Where a patrol robot's sheet aluminium lid meets the cowl in front of it, their roof lines differ. A slot is left open to rain, and this piece shuts it.

Datum: the lid's front edge, on the centre line at the level of its top; y sideways, z up.

- The lid is 2 mm thick. Its top is level to y ±200, then falls 25 mm by y ±300, where side walls go down.
- The cowl begins 1 mm ahead. Its top is level with the lid to y ±90, then falls evenly by 25 mm to y ±300.
- The piece belongs to the lid and lifts off with it, so it must not hook under the cowl.
- A hand presses a stop button 48 mm behind the edge, at y 138, with 50 N.
- Cables below need the space under z −40.
- Make 100 a year.

The two tops differ most at y 200, by about 13 mm, and meet at y 90 and y 300. A flat strip under the lid's front edge covers the slot between them, but for the last 8 mm at each end, where the lid's own edge shuts it. Since it stands behind the cowl's edge and not under it, the lid still lifts straight up.

I cut it by laser from 2 mm 5052, the lid's own alloy, weld it under the lid and paint both together. Its upper edge follows the lid's underside. The lower edge lies 11 to 18 mm below the cowl's top, so driven rain meets an overlap. The ends stop at y ±292, clear of the bends to the side walls.

I let the strip run across the middle too, 16 mm high, as it then stiffens the lid's free edge. At the button it is 20 mm high. Carrying the 50 N alone over its full length, it would see about 59 MPa at y 90, where it narrows to 16 mm; the lid's sheet helps.

The model, in build123d:

```python
"""Lid rib. Closes the front of the lid, where it stands above the cowl.

x forward, y left, z up, from the floor under the drive axle. The brief's datum lies at x -131.5, y 0, z 590.
"""

import math
from build123d import *

AFT = (-1, 0, 0)
SKIN = 2
DECK_Y = 300
ROOF_Z, EAVE_Z, SEAM_X, LID_FLAT, COWL_FLAT = 590, 565, -131, 200, 90


def roof(y, flat, under=0):
    """Height of the lid or cowl, which is level out to flat and falls from there to the eave."""
    fall = (ROOF_Z - EAVE_Z) / (DECK_Y - flat)
    return ROOF_Z - fall * max(abs(y) - flat, 0) - under * math.hypot(1, fall)


def both_sides(points):
    return [*points, *[(x, -y, z) for x, y, z in reversed(points)]]


x, end = SEAM_X - 0.5, DECK_Y - 8
half = [(x, LID_FLAT, roof(LID_FLAT, LID_FLAT, SKIN)), (x, end, roof(end, LID_FLAT, SKIN)), (x, end, EAVE_Z - 10), (x, COWL_FLAT, ROOF_Z - 18)]
with BuildPart() as rib:
    extrude(Face(Wire.make_polygon(both_sides(half))), SKIN, dir=AFT)

result = rib.part
```
